The outer skirt of a robot base has a wheel opening on each side, about 285 mm long at the bottom. This part closes the right one from behind and carries a lamp lens.

Datum: the floor under the wheel's axle; x rearward, z up, d inward from the skirt's inner face.
- Skirt halves slide on along x. Each has an M4 stud pointing inward at x = ±160, z = 80, with a 5.5 mm base.
- Frame arms behind, with holes for M4 at x = ±150, z = 106.
- Lens, 121 mm long and 16 mm deep, standing on z = 140; two M3 screws from below at x = ±54, d = 9.8.
- A bumper block outside: M4 screw at x = −130, z = 63.
- Tyre's outer face at d = 21.8, its top at z = 140 and rising 10 mm over bumps; hub face at d = 15.8, up to z = 111 and rising with it.
- Dark finish; 200 a year.

The lens wants a shelf and the opening wants a wall, so I fold both from one sheet: 2.5 mm 5052, lasered, bent once and coated black. The wall is 340 mm long and starts at z = 54, and so overlaps the skirt at both ends of the opening.

The shelf is the tight spot, for the tyre rises past its height. It may not reach d = 21.8; I stop it at 19 mm, which reaches past the lens's back and leaves 2.8 mm to the tyre. Two 3.4 mm holes let the lens be screwed from below.

The skirt's studs arrive sideways, so plain holes won't take them. Each end of the wall has an open slot, 6.4 mm high, into which the stud slides as the skirt goes home. Holes of 4 mm take flush studs toward the frame arms, so nothing stands proud under the skirt, and a 5.4 mm hole takes a clinch nut for the bumper block.

CAD program (build123d, mm):

```python
"""Right wheel cover. x and z are the brief's; y runs outward from the robot's middle, so d = 233.8 - y."""

from build123d import *

HALF_W = 235
SKIRT_T = 1.2
SKIRT_STUD_X, SKIRT_STUD_Z = 160, 80
LENS_Z = 140
LENS_SCREW_X = 54
LENS_FOOT_Y = 11
COVER_T, COVER_R, COVER_HALF, COVER_Z, COVER_FLANGE = 2.5, 2.5, 170, 54, 19
COVER_Y = HALF_W - SKIRT_T  # outer face
COVER_STUD_X, COVER_STUD_Z = 150, 106
EDGE_Z = 63
BLOCK_SCREW_X = -130
CLEAR = {3: 3.4, 4: 4.5, 5: 5.5, 6: 6.6}
CLINCH = {4: (5.4, 7.9, 2), 5: (6.4, 8.7, 2), 6: (8.75, 11.05, 4)}  # shank, body, height
SIDES = ENDS = (-1, 1)  # left, right; front, rear


def folded(line, thickness, radius):
    """The section of a sheet that is bent at right angles; line is its middle."""
    ways = [(Vector(b) - Vector(a)).normalized() for a, b in zip(line, line[1:])]
    lefts = [Vector(-w.Y, w.X) for w in ways]
    shifts = [lefts[0], *(a + b for a, b in zip(lefts, lefts[1:])), lefts[-1]]
    faces = [[Vector(p) + shift * (side * thickness / 2) for p, shift in zip(line, shifts)] for side in (1, -1)]
    with BuildSketch(mode=Mode.PRIVATE) as section:
        with BuildLine():
            Polyline(*faces[0], *faces[1][::-1], close=True)
        make_face()
        for k in range(1, len(line) - 1):
            inner, outer = faces if ways[k - 1].cross(ways[k]).Z > 0 else faces[::-1]
            fillet(section.vertices().sort_by_distance(inner[k])[0], radius)
            fillet(section.vertices().sort_by_distance(outer[k])[0], radius + thickness)
    return section.sketch


def drilled(plane, depth, *rows):
    """Holes from a plane along its normal, as a tool to subtract; a row is a diameter and its places."""
    with BuildPart(mode=Mode.PRIVATE) as holes:
        with BuildSketch(plane):
            for diameter, places in rows:
                with Locations(*places):
                    Circle(diameter / 2)
        extrude(amount=depth)
    return holes.part


def along_y(y):
    """A sketch plane (x, z) at y, whose normal points to -y."""
    return Plane.XZ.offset(-y)


middle = COVER_Y - COVER_T / 2
with BuildPart() as cover:
    extrude(Plane.YZ * folded([(middle, COVER_Z), (middle, LENS_Z - COVER_T / 2), (COVER_Y - COVER_FLANGE, LENS_Z - COVER_T / 2)], COVER_T, COVER_R),
            amount=COVER_HALF, both=True)  # the flange carries the lens
    fillet(cover.edges().filter_by(Axis.Y).group_by(Axis.Z)[0], 3)
    with BuildSketch(along_y(COVER_Y)):  # the skirts' studs slide into these
        with Locations(*[(e * COVER_HALF, SKIRT_STUD_Z) for e in ENDS]):
            SlotCenterToCenter(2 * (COVER_HALF - SKIRT_STUD_X + 1), 6.4)
    extrude(amount=COVER_T, mode=Mode.SUBTRACT)
    add(drilled(along_y(COVER_Y), COVER_T, (4, [(e * COVER_STUD_X, COVER_STUD_Z) for e in ENDS]), (CLINCH[4][0], [(BLOCK_SCREW_X, EDGE_Z)])), mode=Mode.SUBTRACT)
    add(drilled(Plane.XY.offset(LENS_Z), -COVER_T, (CLEAR[3], [(e * LENS_SCREW_X, HALF_W - LENS_FOOT_Y) for e in ENDS])), mode=Mode.SUBTRACT)

result = cover.part
```
